An air-driven exercise glove needs a cuff round the wearer's wrist. Distances run from the wrist seam toward the elbow.

- The glove's hand part ends at the seam in an oval of 1.5 mm cloth, 54 x 64 mm outside: two half circles joined by 10 mm flats. The cuff continues it edge to edge.
- The hand part is open along the middle of its underside by 1 mm. A carer lays a curled hand in through this opening, so the cuff must not close it.
- A separate flap, 49 mm wide from the seam, laps the opening.
- A folded tape, 9 mm wide and 0.7 mm thick, binds the elbow edge and must stay clear of the flap.
- A strap's hooks must hold on the outside, wherever they land.
- It lies on skin, meets sweat and is wiped clean.
- 20,000 a year.

The cuff has to open fully, carry on the hand's oval and take hooks anywhere. Loop-faced neoprene does the last without a sewn-on loop patch, and it is soft on the skin. At 1.5 mm it meets the hand's cloth flush, so the wrist seam makes no step.

The cuff is a plain rectangle, die-cut flat and rolled round the wrist. Its outside radius is 27 mm on the half circles, with a 10 mm flat on top. Underneath, two 4.5 mm flats leave the 1 mm opening in line with the one in the hand part. A closed tube would need no flap, but a curled hand would have to be pushed through it.

The length is 58 mm. The tape wraps the edge and reaches back to 49.7 mm from the seam, so it ends just short of the 49 mm flap. Measured along the middle of the cloth, the blank is about 184 x 58 mm.

The part in FreeCAD (millimetres):

```python
"""Cuff. The wrist seam is at X = 0 and X points to the fingers, so the elbow edge is at X = -58. Y points to the thumb's side, and Z up through the back of the hand."""

import FreeCAD as App
import Part
from FreeCAD import Vector

LOOP_CLOTH = 1.5  # the black body, cuff and flaps
CUFF_R = 27
CUFF_FLAT = 10
CUFF_L = 58
CUFF_GAP = 1

# solid ovals round the wrist, with flats above and below
ovals = []
y = CUFF_FLAT / 2
for r in (CUFF_R, CUFF_R - LOOP_CLOTH):
    thumb_low, thumb_high = Vector(-CUFF_L, y, -r), Vector(-CUFF_L, y, r)
    far_high, far_low = Vector(-CUFF_L, -y, r), Vector(-CUFF_L, -y, -r)
    outline = Part.Wire([
        Part.Arc(thumb_low, Vector(-CUFF_L, y + r, 0), thumb_high).toShape(),
        Part.LineSegment(thumb_high, far_high).toShape(),
        Part.Arc(far_high, Vector(-CUFF_L, -y - r, 0), far_low).toShape(),
        Part.LineSegment(far_low, thumb_low).toShape(),
    ])
    ovals.append(Part.Face(outline).extrude(Vector(CUFF_L, 0, 0)))

cuff = ovals[0].cut(ovals[1])

# the gap under the wrist
gap = Part.makeBox(CUFF_L + 2, CUFF_GAP, CUFF_R, Vector(-CUFF_L - 1, -CUFF_GAP / 2, -CUFF_R - 1))
cuff = cuff.cut(gap)

result = cuff
Part.show(result)
```
